- Purpose: hold a satellite antenna level above the rear cover of a patrol robot.
- Cover: a flat top only 37 mm long, with four M4 threads, 48 mm apart across and 22 mm apart fore and aft. Behind it the cover slopes down.
- Antenna: 122 mm across, 280 g, seat 44 mm across, 5/8-11 UNC thread. A bolt enters from below, its head 23.8 mm across flats and 10 mm high.
- Place: antenna centre on the centre line, 97 mm behind the rear pair of threads, its seat 121 mm above the cover's flat.
- Load: antenna and bolt weigh 0.35 kg; five times that over a kerb is 17 N.
- Sun, sand and rain. The antenna and this part must come off with hand tools.
- Yearly need: 60.

The antenna sits far behind the only flat place on the cover, so the post is a C in side view: a long foot, an upright and a top flange. One strip of 5052-H32, 70 mm wide and 4 mm thick, is laser-cut, folded twice and powder coated.

The foot is screwed down at its front end and reaches out level over the sloping cover. At the rear screws, 17 N gives 17 × 97 / 163 mm³ = 10 MPa beside the holes, and the post's own weight adds about 6, so the section has ample reserve.

The upright's inner face stands 25 mm behind the antenna's centre. The bolt's head reaches 14 mm, so it clears the 5 mm fold, and a spanner comes in from the open front or the sides.

The flange runs 26 mm ahead of the centre and supports the 44 mm seat, but for the last 2 mm at the rear, where the bend begins. Its hole is 16.5 mm for the 15.9 mm thread. All four foot screws lie ahead of the antenna, open to a key from above.

The model, in build123d:

```python
"""Antenna post, in the robot's coordinates: the cover's flat lies at z = 655, its rear pair of threads at y = 182, the centre line at x = 0, and the robot faces -y."""

import math
from build123d import *

UP = (0, 0, 1)
DOWN = (0, 0, -1)
LEFT = (1, 0, 0)
SIDES = (-1, 1)
CLEAR = {3: 3.4, 4: 4.5, 5: 5.5, 6: 6.6, 8: 9}
BEND_R = {2: 2, 3: 4, 4: 5, 5: 7, 6: 12}  # inside radius by sheet thickness
PLATE = 4
REAR_TOP = 655
GNSS_THREAD = 15.9
REAR_GNSS = (279, 776)
REAR_POST_Y = 308
REAR_POST_W = 70
REAR_POST_SCREWS = [(s * 24, y) for s in SIDES for y in (160, 182)]


def polar(origin, length, angle):
    return origin[0] + length * math.cos(math.radians(angle)), origin[1] + length * math.sin(math.radians(angle))


def heading(a, b):
    return math.degrees(math.atan2(b[1] - a[1], b[0] - a[0]))


ON_FLOOR = (Align.CENTER, Align.CENTER, Align.MIN)


def outline(points):
    """A closed outline through corners (u, v) or (u, v, radius)."""
    clockwise = sum(a[0] * b[1] - a[1] * b[0] for a, b in zip(points, [*points[1:], points[0]])) < 0
    with BuildSketch() as sketch:
        Polygon(*[p[:2] for p in (points[::-1] if clockwise else points)], align=None)
        for u, v, radius in (p for p in points if len(p) == 3):
            fillet(sketch.vertices().sort_by_distance((u, v, 0))[0], radius)
    return sketch.sketch


def folded(points, t):
    """The section of a folded sheet: the metal lies to the left of the line through points. A third number is a rolled inside radius."""
    ways = [heading(a, b) for a, b in zip(points, points[1:])]
    near, far = [points[0]], [polar(points[0], t, ways[0] + 90)]
    for (u, v, *rolled), before, after in zip(points[1:], ways, ways[1:]):
        turn, radius = (after - before + 180) % 360 - 180, rolled[0] if rolled else BEND_R[t]
        near.append((u, v, radius + t * (turn > 0)))
        far.append((*polar((u, v), t / math.cos(math.radians(turn / 2)), before + turn / 2 + 90), radius + t * (turn < 0)))
    return outline([*near, points[-1], polar(points[-1], t, ways[-1] + 90), *reversed(far)])


def along_x(sketch, x0, x1, mode=Mode.ADD):
    """Extrudes a side view (y, z)."""
    extrude(Plane.YZ.offset(x0) * sketch, x1 - x0, dir=LEFT, mode=mode)


def facing(point, way):
    return Plane(origin=point, z_dir=way).location


def bosses(d, points, way, length, mode=Mode.ADD):
    with Locations(*[facing(p, way) for p in points]):
        Cylinder(d / 2, length, align=ON_FLOOR, mode=mode)


def holes(d, points, way, depth):
    bosses(d, points, way, depth, Mode.SUBTRACT)


y, top = REAR_GNSS
with BuildPart() as post:
    along_x(folded([(REAR_POST_SCREWS[0][1] - 8, REAR_TOP), (REAR_POST_Y, REAR_TOP), (REAR_POST_Y, top), (y - 26, top)], PLATE), -REAR_POST_W / 2, REAR_POST_W / 2)
    holes(CLEAR[4], [(*p, REAR_TOP) for p in REAR_POST_SCREWS], UP, PLATE)
    holes(GNSS_THREAD + 0.6, [(0, y, top)], DOWN, PLATE)

result = post.part
```
